Each side of an underwater vehicle carries a lamp whose tilt the crew sets by hand, 30° up or down. It must then stay put, and go no further. Design the bracket.

Datum: the pivot, on the outer face of an upright side plate; y outboard, z up, x aft.

- Pivot: an M6 bolt through the plate.
- A second M6 bolt screws into the plate 30 mm below the pivot.
- Lamp: barrel 50 across, its axis fore and aft at y = 45, z = 45. It slides in from the front and must come out again.
- Deck and float: from z = 30 upward they reach out to y = 9.

The lamp weighs 0.4 kg, so 8 N when the vehicle is hoisted at twice its weight. Its centre lies 18 mm ahead of the pivot when the lamp is level. Sea water and sun; fifty a year.

Ring, arm and pivot lie in different planes and the load is only 8 N, so I print the bracket in one piece from PA12, which doesn't corrode.

The lamp sits in a ring, 20 mm wide with a 5 mm wall. A 2 mm slit between two 8 mm lugs lets an M4 screw close it. The slit points outward and down, where a key reaches the screw.

The same bracket, turned half round, serves the port side. So both ends of the bore have a 1 mm chamfer to lead the lamp in: a single one would face aft on the port side, and the lamp would meet a sharp edge at the front.

The pivot is a boss, 32 mm across and 18 mm long, for a broad seat on the plate. An arm rises from it, outboard of the float.

The second bolt runs in a curved slot at 30 mm radius, in a plate 8 mm thick. Tightened, both bolts hold the tilt. The slot is 6.6 mm wide and swings 29.4° each way; with the bolt's play that ends the travel at 30°. With the lamp fully down, its centre is 18 cos 30° + 45 sin 30° = 38 mm ahead, so they must hold 8 N × 38 mm = 0.3 N m.

The model, in build123d:

```python
"""Lamp holder. A slit ring on an arm; the origin is the pivot on the side plate's face, and y points outboard."""

import math
from build123d import *

BASE = (Align.CENTER, Align.CENTER, Align.MIN)
HANG = (Align.CENTER, Align.CENTER, Align.MAX)
CLEAR = {2: 2.4, 2.5: 2.9, 3: 3.4, 4: 4.5, 5: 5.5, 6: 6.6, 8: 9}
EDGE_BREAK = 0.5
WELL_Y = 165
PLATE = 10
PAD_HIGH = 52
SIDE_Y = WELL_Y + PAD_HIGH
LAMP_Y = 272
LAMP_Z = 245
LAMP_D = 50
HINGE_Z = 200
HINGE_BOSS = (32, 18)
LAMP_RANGE = 30
QUADRANT_R, QUADRANT_WIDE, QUADRANT_THICK = 30, 20, 8
HOLDER_WIDE, HOLDER_WALL, HOLDER_SLIT, SLIT_ANGLE, LUG_R, LUG_THICK = 20, 5, 2, -45, 35, 8
HOLDER_AT = (LAMP_Y - SIDE_Y - PLATE, LAMP_Z - HINGE_Z)


def polar(radius, angle):
    return radius * math.cos(math.radians(angle)), radius * math.sin(math.radians(angle))


def facing(origin, way):
    """A place whose z points along way."""
    return Plane(origin, z_dir=way).location


def lead_in(d, size=EDGE_BREAK):
    """A chamfer at the mouth of a bore, at the current places."""
    Cone(d / 2, d / 2 + size, size, align=HANG, mode=Mode.SUBTRACT)


LUG = Pos(0, *HOLDER_AT) * Rot(SLIT_ANGLE, 0, 0) * Pos(0, LUG_R, 0)

y, z = HOLDER_AT
with BuildPart() as part:
    with BuildSketch(Plane.YZ):
        with Locations(HOLDER_AT):
            Circle(LAMP_D / 2 + HOLDER_WALL)
        Polygon((6, 9), (HINGE_BOSS[1], 9), (y - 5, z - 27), (y, z), (y - 28, z - 5), (11, 22), align=None)
    extrude(amount=HOLDER_WIDE / 2, both=True)
    with Locations(facing((0, 0, 0), (0, 1, 0))):
        Cylinder(HINGE_BOSS[0] / 2, HINGE_BOSS[1], align=BASE)
    # quadrant: the bolt in its curved slot holds the tilt, and ends the range
    with BuildSketch(Plane.XZ):
        swing = LAMP_RANGE - math.degrees((CLEAR[6] - 6) / 2 / QUADRANT_R)
        with BuildLine(mode=Mode.PRIVATE) as way:
            CenterArc((0, 0), QUADRANT_R, -90 - swing, 2 * swing)
        SlotArc(way.line.edge(), QUADRANT_WIDE)
        Polygon((-HINGE_BOSS[0] / 2 + 2, 0), polar(QUADRANT_R, -90 - swing - 15), (0, -QUADRANT_R), polar(QUADRANT_R, swing - 75), (HINGE_BOSS[0] / 2 - 2, 0), align=None)
        SlotArc(way.line.edge(), CLEAR[6], mode=Mode.SUBTRACT)
    extrude(amount=-QUADRANT_THICK)
    with Locations(facing((0, HINGE_BOSS[1], 0), (0, 1, 0))):
        Hole(CLEAR[6] / 2 - 0.1, HINGE_BOSS[1])
    with Locations(LUG):
        with Locations((0, -3, 0)):
            Box(HOLDER_WIDE, 18, 2 * LUG_THICK + HOLDER_SLIT)
        Box(2 * HOLDER_WIDE, 30, HOLDER_SLIT, mode=Mode.SUBTRACT)
        Cylinder(CLEAR[4] / 2, 4 * LUG_THICK, mode=Mode.SUBTRACT)
    with Locations(facing((-HOLDER_WIDE / 2, y, z), (-1, 0, 0))):
        Hole(LAMP_D / 2)
    # either end may face ahead, as the port side has the bracket turned half round
    with Locations(*[facing((s * HOLDER_WIDE / 2, y, z), (s, 0, 0)) for s in (-1, 1)]):
        lead_in(LAMP_D, 1)

result = part.part
```
